A switch handle turns a gear sector by 90° through this shaft. The largest handle reaches 100 mm from the shaft's axis and must stand 200 N at its end, so allow for 20 N m.

Heights are in mm from the deck that carries the gear:
- Lower bearing: 8 mm bore through the 2.5 mm deck and a seat that rises to 2.8.
- Gear sector: from 3 to 11, with a 12 mm bore and two flats 9 apart.
- Upper bearing: 12 mm bore from 13.2 to 18, in a boss 17 across.
- Handle: from 18.5 up, with a socket that takes a 12 mm shaft with flats 9 apart 20 deep. A 4 mm spring pin crosses it at 30.5, square to the flats.

Both bearings are glass-filled nylon. The shaft must not pull out with the handle. A few turns a year, indoors; 1,500 shafts a year.

The shaft is a stepped bar, 41 mm long, so it is turned from both ends. A 7.8 mm journal runs in the deck and an 11.8 mm one in the upper bearing, each with 0.2 mm of play. The sector's seat is 11.9 mm for a closer fit.

Above the sector I leave a collar, 16 mm across and 2 mm thick. It lies 0.2 mm under the upper bearing's boss, so a pull on the handle cannot draw the shaft out.

Two pairs of milled flats, 8.9 mm apart, carry the torque. In the full round, 20 N m gives 62 MPa in shear. Taken on the 8.9 mm core alone, the flatted part sees about 145 MPa, and more beside the cross hole.

Free-cutting steel turns quickly and should hold that; the 200 N pull is to be tested. The 4 mm cross hole is drilled through the flats in a jig. The ends are chamfered to lead into their bores, and zinc plating prevents rust.

The model, in OpenSCAD:

```openscad
// Handle shaft.

$fn = 96;
eps = 0.125;

CHAMFER = 0.5;
// clearances in moulded or cut holes, and in reamed, broached or keyed ones
PLAY = 0.2;
SLIP = 0.1;
WALL = 2.5;
HOUSING_H = 18;
DRIVE_LEVEL = 7;
SECTOR_T = 8;
SHAFT_D = 12;
SHAFT_FLATS = 9;
JOURNAL_D = 8;
COLLAR_D = 16;
COLLAR_T = 2;
SHAFT_FOOT = -WALL;
SHAFT_IN_HANDLE = 20;
HANDLE_LEVEL = HOUSING_H + 0.5;
HANDLE_PIN_AT = 12;
CROSS_PIN = 4;

// A length of a turned profile, with a lead-in at z0.
function land(d, z0, z1) =
    [[d - 2 * CHAMFER, z0], [d, z0 + sign(z1 - z0) * CHAMFER], [d, z1]];

function reversed(list) = [for (i = [len(list) - 1 : -1 : 0]) list[i]];

SECTOR_SEAT = [DRIVE_LEVEL - SECTOR_T / 2, DRIVE_LEVEL + SECTOR_T / 2];
SHAFT_LOWER = concat(
    land(JOURNAL_D - PLAY, SHAFT_FOOT, SECTOR_SEAT[0]),
    land(SHAFT_D - SLIP, SECTOR_SEAT[0], SECTOR_SEAT[1])
);
SHAFT_UPPER = concat(
    land(SHAFT_D - PLAY, HANDLE_LEVEL + SHAFT_IN_HANDLE, SECTOR_SEAT[1] + COLLAR_T),
    land(COLLAR_D, SECTOR_SEAT[1] + COLLAR_T, SECTOR_SEAT[1])
);

module cross_hole(d, x, z) {
    translate([x, 0, z])
        rotate([90, 0, 0])
            cylinder(d = d, h = 2 * COLLAR_D, center = true);
}

module mill_flats(across, z0, z1) {
    for (s = [-1, 1])
        translate([0, s * across, z0])
            linear_extrude(z1 - z0)
                square([2 * across, across], center = true);
}

// A turned body about z through [diameter, z].
module revolved(profile) {
    rotate_extrude()
        polygon(concat(
            [[0, profile[0][1]]],
            [for (p = profile) [p[0] / 2, p[1]]],
            [[0, profile[len(profile) - 1][1]]]
        ));
}

module handle_shaft() {
    difference() {
        revolved(concat(SHAFT_LOWER, reversed(SHAFT_UPPER)));
        mill_flats(SHAFT_FLATS - SLIP, SECTOR_SEAT[0] - eps, SECTOR_SEAT[1]);
        mill_flats(SHAFT_FLATS - SLIP, HANDLE_LEVEL, HANDLE_LEVEL + SHAFT_IN_HANDLE + eps);
        cross_hole(CROSS_PIN, 0, HANDLE_LEVEL + HANDLE_PIN_AT);
    }
}

handle_shaft();
```
